- A short shaft on a robot wrist's bend axis: a bevel wheel drives it at one end, and it drives a spur wheel at the other.
- Distances run outward from the bevel gears' apex.
- Bevel wheel: bore 16 mm, from 18 to 39 mm, filled by the shaft from 20 mm on, then a 1 mm shim; key 5 × 5 × 16. The middle of its teeth lies 19 mm out, at a radius of 21 mm.
- Two taper roller bearings 32004 (bore 20 mm), back to back, from 40 to 55 and from 64 to 79 mm.
- A ground shim of about 1 mm, then the spur wheel from 80 to 94 mm: bore 16 mm, key 5 × 5 × 12.
- That shim is chosen at assembly to leave the bearings 0.02 mm of play. The spur wheel must come up against a fixed stop.
- Peak torque 51 N m, reversing, at about 2,000 rpm in oil.
- Quantity: 30 a year.

Setting the bearing play decides this shaft's shape. The 20.01 mm seat runs from 40 to 80 mm, 1 mm past the outer bearing. The spur wheel is pressed up to the step at its end, always to the same place, and the shim between wheel and bearing alone sets the play.

Both ends are 16.02 mm, a press fit in their gears, with a milled keyway each. The shaft is 74 mm long, turned from 42CrMo4 and ground on its seats.

At 51 N m a plain 16 mm section would see about 63 MPa in shear. The 3 mm keyway leaves a 13 mm circle, which by itself would see about 118 MPa. The shear beside the keyway lies between the two, before its corners add to it.

Bending weighs more. The bevel wheel's teeth push sideways with 51 / 0.021 = about 2,430 N, 21 mm from the step at 40 mm. That is 51 N m, or about 127 MPa in a 16 mm section, reversed at every turn. With the 63 MPa of shear it makes about 167 MPa (von Mises), before the step's notch adds to it. The bevel wheel's bore allows no thicker end, so this is the part's limit, and it needs a fatigue test at peak torque, turning under that side force.

Both steps have a 0.4 mm radius in their inner corner, since grinding can't leave a sharp one and a shaft so bent would crack there. A nearly sharp corner, of 0.1 mm, would raise the bending stress about 4 times; 0.4 mm raises it about 2.5 times, from 127 to about 320 MPa.

The spur wheel's bore has a 0.5 mm chamfer, which clears the radius. The bevel wheel's shim has none and would ride on it, so the shim's designer is asked for a 0.5 mm chamfer in its bore, on the side toward the step.

The part in FreeCAD (millimetres):

```python
"""Transfer shaft."""

import math
import FreeCAD as App
import Part
from FreeCAD import Vector

GEAR_FIT = 0.02
BEARING_FIT = 0.01

# DIN 6885 A: width, length, depth in the shaft
SMALL_KEY = (5, 12, 3)
GEAR_KEY = (5, 16, 3)
TURN_WHEEL_BORE = 16
TURN_WHEEL_BACK = 39  # from the apex to the hub's end
SHIM_T = 1
TURN_SEAT = TURN_WHEEL_BACK + SHIM_T
TURN_STUB = 20

CASE_FLOOR_Y = -79
TRANSFER_BEARING = (20, 42, 15)  # 32004, back to back: a shim under the spur wheel sets their play to 0.02, once their housing is pressed into place
TRANSFER_Z = (82, 94)
TRANSFER_BORE = 16
CASE_DEPTH = -CASE_FLOOR_Y
TRANSFER_SEAT = CASE_DEPTH + SHIM_T  # the shoulder that the spur wheel is pressed up to
STEP_R = 0.4  # in both steps' inner corners; the spur wheel clears it with a 0.5 chamfer in its bore, and the bevel wheel's shim still needs one
EDGE = 0.4  # chamfer of the outer corners

# a key, its shaft's diameter, and where its middle lies
TRANSFER_SHAFT_KEYS = [
    (GEAR_KEY, TURN_WHEEL_BORE, TURN_WHEEL_BACK - 1 - GEAR_KEY[1] / 2),
    (SMALL_KEY, TRANSFER_BORE, (TRANSFER_Z[1] - CASE_FLOOR_Y) / 2),
]


def line(*points):
    """Straight edges through points of (radius, height)."""
    return Part.makePolygon([Vector(r, 0, z) for r, z in points]).Edges


def inner_corner(r, z, way):
    """The rounding between a shaft of radius r and its shoulder at z; way: from the shoulder along the shaft."""
    k = STEP_R * (1 - math.sqrt(0.5))
    return Part.Arc(
        Vector(r, 0, z + way * STEP_R),
        Vector(r + k, 0, z + way * k),
        Vector(r + STEP_R, 0, z),
    ).toShape()


def key_slot(key, d, z):
    """A round-ended keyway along the shaft, cut from +x."""
    w, length, shaft_depth = key
    floor = d / 2 - shaft_depth
    r = w / 2
    low, high = z - length / 2 + r, z + length / 2 - r
    a, b = Vector(floor, -r, low), Vector(floor, -r, high)
    c, e = Vector(floor, r, high), Vector(floor, r, low)
    wire = Part.Wire([
        Part.LineSegment(a, b).toShape(),
        Part.Arc(b, Vector(floor, 0, high + r), c).toShape(),
        Part.LineSegment(c, e).toShape(),
        Part.Arc(e, Vector(floor, 0, low - r), a).toShape(),
    ])
    return Part.Face(wire).extrude(Vector(d - floor, 0, 0))


wheel_r = (TURN_WHEEL_BORE + GEAR_FIT) / 2
bearing_r = (TRANSFER_BEARING[0] + BEARING_FIT) / 2
spur_r = (TRANSFER_BORE + GEAR_FIT) / 2
end = TRANSFER_Z[1]

profile = Part.Wire([
    *line(
        (0, TURN_STUB),
        (wheel_r - EDGE, TURN_STUB),
        (wheel_r, TURN_STUB + EDGE),
        (wheel_r, TURN_SEAT - STEP_R),
    ),
    inner_corner(wheel_r, TURN_SEAT, -1),
    *line(
        (wheel_r + STEP_R, TURN_SEAT),
        (bearing_r - EDGE, TURN_SEAT),
        (bearing_r, TURN_SEAT + EDGE),
        (bearing_r, TRANSFER_SEAT - EDGE),
        (bearing_r - EDGE, TRANSFER_SEAT),
        (spur_r + STEP_R, TRANSFER_SEAT),
    ),
    inner_corner(spur_r, TRANSFER_SEAT, 1),
    *line(
        (spur_r, TRANSFER_SEAT + STEP_R),
        (spur_r, end - EDGE),
        (spur_r - EDGE, end),
        (0, end),
        (0, TURN_STUB),
    ),
])

shaft = Part.Face(profile).revolve(Vector(0, 0, 0), Vector(0, 0, 1), 360)
for key, d, z in TRANSFER_SHAFT_KEYS:
    shaft = shaft.cut(key_slot(key, d, z))

result = shaft
Part.show(result)
```
